A pressure plate that steadies furniture panels against drilling slides on rods, and two of these cross members carry its guides and cylinders. Each joins the rear faces of two 80 mm square steel posts, whose centres are 400 mm either side of the member's middle. At ±230 mm it holds a ball bush with a 40 mm barrel, which passes through, and a flange with four M5 screws on a 51 mm circle. In the middle an air cylinder stands on the rear face, with four M6 threads on a 40 mm square. The cylinder pushes back with up to 870 N, square to the member. Yearly need: 600.

Everything mounts on the front and rear faces, so a flat bar shape will do: S235, 840 x 100 x 12 mm, laser-cut, then drilled and tapped. It laps each post by 60 mm, which leaves the post's outer 20 mm free for a weld.

The bush holes are 40.4 mm, which leaves the barrel 0.2 mm all round, so that each bush can be lined up with its rod before the flange screws clamp it. The M5 threads go right through the 12 mm, more than twice their diameter. The cylinder's screws pass through 6.6 mm holes from the front.

Over the free 720 mm, 870 N gives at most 71 MPa beside the cylinder, even with hinged ends. Stiffness is the weak side: with welded ends the plate still bends 0.56 mm. A rib or a thicker plate would cure that, at the price of more welding or weight.

CAD program (build123d, mm):

```python
"""Bridge."""

import math
from typing import NamedTuple
from build123d import *

X, Y, Z = Vector(1, 0, 0), Vector(0, 1, 0), Vector(0, 0, 1)
CUT = Mode.SUBTRACT


def about(middle, size):
    return (middle - size / 2, middle + size / 2)


def onward(start, size):
    return (start, start + size)


def mid(span):
    return (span[0] + span[1]) / 2


def size(span):
    return span[1] - span[0]


def row(middle, pitch, count):
    return [middle + pitch * (k - (count - 1) / 2) for k in range(count)]


def facing(point, way):
    """A place whose z points along way."""
    return Location(Plane(Vector(point), x_dir=Y if abs(way.X) > 0.5 else X, z_dir=way))


class Screws(NamedTuple):
    """A pattern of like screws: where their heads bear, and the way that their shanks point."""
    standard: str
    d: float
    length: float
    way: Vector
    points: list

    @property
    def places(self):
        return [facing(p, -self.way) for p in self.points]


CAP = "ISO4762"
PITCH = {3: 0.5, 4: 0.7, 5: 0.8, 6: 1, 8: 1.25, 10: 1.5, 12: 1.75, 16: 2}
CLEAR = {3: 3.4, 4: 4.5, 5: 5.5, 6: 6.6, 8: 9, 10: 11, 12: 13.5}
COUNTERBORE = {3: 6.5, 4: 8, 5: 10, 6: 11, 8: 15, 10: 18}
LENGTH = 2920
NEAR = -215
MID = NEAR + LENGTH / 2
HERE = [Pos()]
BEAM_W = 80
BASE_X = (-226, 948)
FRONT_POST_X, FRONT_YS = (BASE_X[0] - BEAM_W, BASE_X[0]), row(MID, 800, 2)


class Pusher(NamedTuple):
    """A compact air cylinder."""
    side: float
    length: float
    rod: float
    holes: float
    screw: float


BORE_40 = Pusher(52, 90, 16, 40, 6)


def corners(circle):
    r = circle / 2 / math.sqrt(2)
    return [(a * r, b * r) for a in (-1, 1) for b in (-1, 1)]


BRIDGE_X, BRIDGE_H, BRIDGE_ZS = onward(FRONT_POST_X[1], 12), 100, (900, 1280)
GUIDE_YS = row(MID, 460, 2)
BUSH_D = 40
BUSH_FLANGE = 8
BUSH_CIRCLE = 51


def on_face(place, standard, d, length, spots, height):
    """Screws that point down a piece's own z."""
    return Screws(standard, d, length, -Plane(place).z_dir, [(place * Pos(*s, height)).position for s in spots])


BRIDGES = [Pos(BRIDGE_X[0], MID, z) for z in BRIDGE_ZS]
BUSHES = [facing((BRIDGE_X[0], y, z), -X) for y in GUIDE_YS for z in BRIDGE_ZS]
PUSHERS = [facing((BRIDGE_X[1], MID, z), X) for z in BRIDGE_ZS]
BUSH_SCREWS = Screws(CAP, 5, 20, X, [p for b in BUSHES for p in on_face(b, CAP, 5, 20, corners(BUSH_CIRCLE), BUSH_FLANGE).points])
PUSHER_SCREWS = Screws(CAP, 6, 25, X, [p.position + (-size(BRIDGE_X), y, z) for p in PUSHERS for y in about(0, BORE_40.holes) for z in about(0, BORE_40.holes)])
SKETCH_PLANE = {"x": Plane.YZ, "y": Plane.XZ, "z": Plane.XY}


def lengthen(sketch, along, span, mode=Mode.ADD):
    """Extrudes a sketch drawn in (y, z), (x, z) or (x, y) over a span of the third axis."""
    way = {"x": X, "y": Y, "z": Z}[along]
    extrude(Pos(way * span[0]) * (SKETCH_PLANE[along] * sketch), amount=size(span), dir=way, mode=mode)


def oblong(u, v, r=0):
    with BuildSketch() as sketch:
        with Locations((mid(u), mid(v))):
            RectangleRounded(size(u), size(v), r) if r else Rectangle(size(u), size(v))
    return sketch.sketch


def block(x, y, z, r=0, along="z", mode=Mode.ADD):
    """A box over a span of each axis; r rounds the edges that run along one of them."""
    u, v, span = {"x": (y, z, x), "y": (x, z, y), "z": (x, y, z)}[along]
    lengthen(oblong(u, v, r), along, span, mode)


def pegs(points, way, d, length, mode=Mode.ADD):
    with Locations(*[facing(p, way) for p in points]):
        Cylinder(d / 2, length, align=(Align.CENTER, Align.CENTER, Align.MIN), mode=mode)


def bores(points, way, d, depth):
    pegs(points, way, d, depth, CUT)


def seen_from(screws, places):
    """Where screws stand for each copy of a piece, in the piece's own frame. Like copies get like holes."""
    spots = screws.places if isinstance(screws, Screws) else screws
    found = {tuple(round(v, 2) for v in (*p.position, *Plane(p).z_dir)): p for p in (place.inverse() * s for place in places for s in spots)}
    return list(found.values())


def sink(spots, d, z):
    with Locations(*[p * Pos(0, 0, mid(z)) for p in spots]):
        Cylinder(d / 2, size(z), mode=CUT)


def clearance(screws, places=HERE, sunk=0):
    """Clearance holes; sunk is the depth of the counterbore above the head's seat."""
    spots = seen_from(screws, places)
    sink(spots, CLEAR[screws.d], (-screws.length - 4, 0))
    if sunk:
        sink(spots, COUNTERBORE[screws.d], (0, sunk))


def blind_threads(spots, d, length):
    """Threads that run two pitches past the screw's tip, in a tap drill's hole that is three pitches deeper."""
    end, core = length + 2 * PITCH[d], d - PITCH[d]
    sink(spots, d, (-end, 0))
    sink(spots, round(core, 1), (-end - 3 * PITCH[d], 0))


def threads(screws, places=HERE, through=0):
    """Tapped holes: blind, or through walls that end no more than through past the screw's tip."""
    spots = seen_from(screws, places)
    sink(spots, screws.d, (-screws.length - through, 0)) if through else blind_threads(spots, screws.d, screws.length)


with BuildPart() as part:
    block((0, size(BRIDGE_X)), about(0, size(FRONT_YS) + BEAM_W / 2), about(0, BRIDGE_H), 3, "x")
    bores([(0, y - MID, 0) for y in GUIDE_YS], X, BUSH_D + 0.4, size(BRIDGE_X))
    threads(BUSH_SCREWS, BRIDGES, through=1)
    clearance(PUSHER_SCREWS, BRIDGES)

result = part.part
```
